To raise a towed rake, a push link turns the axle frame about its hinge. This part takes the push and stands on the frame's centre tube.

- Datum: the hinge axis, with the tube level.
- The link's M12 pivot is 113 mm ahead and 162 mm above. The link runs on the tube's centre plane; this part must stay to one side, its near face 18.6 mm from that plane.
- The tube's top is 22.2 mm above the axis. It has three 13 mm holes on its centreline, 72, 108 and 144 mm behind.
- The beam lies between: its square end is 20 mm behind the axis and fills heights from 43 to 94 mm. From parallel with the beam, the frame turns 8 degrees wheels up and 60 degrees wheels down.
- The link pushes rearwards with up to 3.05 kN: the driver pulls with 200 N on a lever, 838 mm above its pivot, and the link sits 55 mm below.
- Outdoors; 3,000 a year.

The beam's end stands between the tube and the link's pivot, so the plate rises behind it and curves forward over its top like a horn. A foot bent from the same plate sits on the tube and takes three M12 bolts.

The push acts about 22 mm to one side of the plate's middle, which bends it sideways with 66 N·m. Just behind the pivot the horn is about 37 mm deep, and 6.35 mm plate sees about 265 MPa there. S235 yields at 235 MPa and would bend. So the part is cut from S355MC, which yields at 355 MPa and takes the same 8 mm bend. The horn widens towards its 112 mm base, where the moment in its own plane is greatest.

The blank is laser-cut, with the 13 mm pivot hole in a 17 mm radius tip. The foot is bent on the brake with an 8 mm inside radius. Its holes lie close to the bend, so they are drilled afterwards.

The part in CadQuery (millimetres):

```python
"""Crank."""

from math import cos, radians, sin

import cadquery as cq

PLATE = 6.35  # S355MC: S235 would yield behind the pivot
M12_HOLE = 13
WASHERS = {12: (13, 24, 2.5), 18: (19, 30, 2.5), 20: (21, 37, 3)}
BEAM = 50.8
SPACER_L = 12.3
CENTRE = 44.45
CRANK_BOLTS, CRANK_FOOT, CRANK_BEND = (-72, -108, -144), 20, 8  # foot on the centre tube
CRANK_TIP, CRANK_TIP_R = (113, 162), 17
CRANK_BACK, CRANK_FRONT = ((-164, 37), (-43, 157)), ((-52, 37), (-22, 107), (55, 143))


def polar(centre, length, angle):
    return centre[0] + length * cos(radians(angle)), centre[1] + length * sin(radians(angle))


SUPPORT_Y = -BEAM / 2
LEVER_Y = SUPPORT_Y + (SPACER_L + PLATE) / 2  # its far face
CRANK_Y = LEVER_Y - WASHERS[12][2]

(back, _), (front, _) = CRANK_BACK[0], CRANK_FRONT[0]
base = CENTRE / 2 + PLATE + CRANK_BEND
over, under = (polar(CRANK_TIP, CRANK_TIP_R, angle) for angle in (78, -88))

# The horn, from the top of its bend upward.
horn = (
    cq.Workplane("XZ", origin=(0, CRANK_Y, 0))
    .moveTo(back, base)
    .threePointArc(CRANK_BACK[1], over)
    .threePointArc(polar(CRANK_TIP, CRANK_TIP_R, 0), under)
    .lineTo(*CRANK_FRONT[2])
    .threePointArc(CRANK_FRONT[1], (front, base))
    .close()
    .moveTo(*CRANK_TIP)
    .circle(M12_HOLE / 2)
    .extrude(PLATE)
)

# The bend and the foot
outer_r = CRANK_BEND + PLATE
bend = (CRANK_Y - PLATE + outer_r, base)  # centre of the bend, in YZ
foot = (
    cq.Workplane("YZ", origin=(back, 0, 0))
    .moveTo(CRANK_FOOT, CENTRE / 2)
    .lineTo(bend[0], CENTRE / 2)
    .threePointArc(polar(bend, outer_r, 225), (CRANK_Y - PLATE, base))
    .lineTo(CRANK_Y, base)
    .threePointArc(polar(bend, CRANK_BEND, 225), (bend[0], CENTRE / 2 + PLATE))
    .lineTo(CRANK_FOOT, CENTRE / 2 + PLATE)
    .close()
    .extrude(front - back)
)

bolts = (
    cq.Workplane("XY")
    .pushPoints([(x, 0) for x in CRANK_BOLTS])
    .circle(M12_HOLE / 2)
    .extrude(CENTRE)
)

result = horn.union(foot).cut(bolts)
```
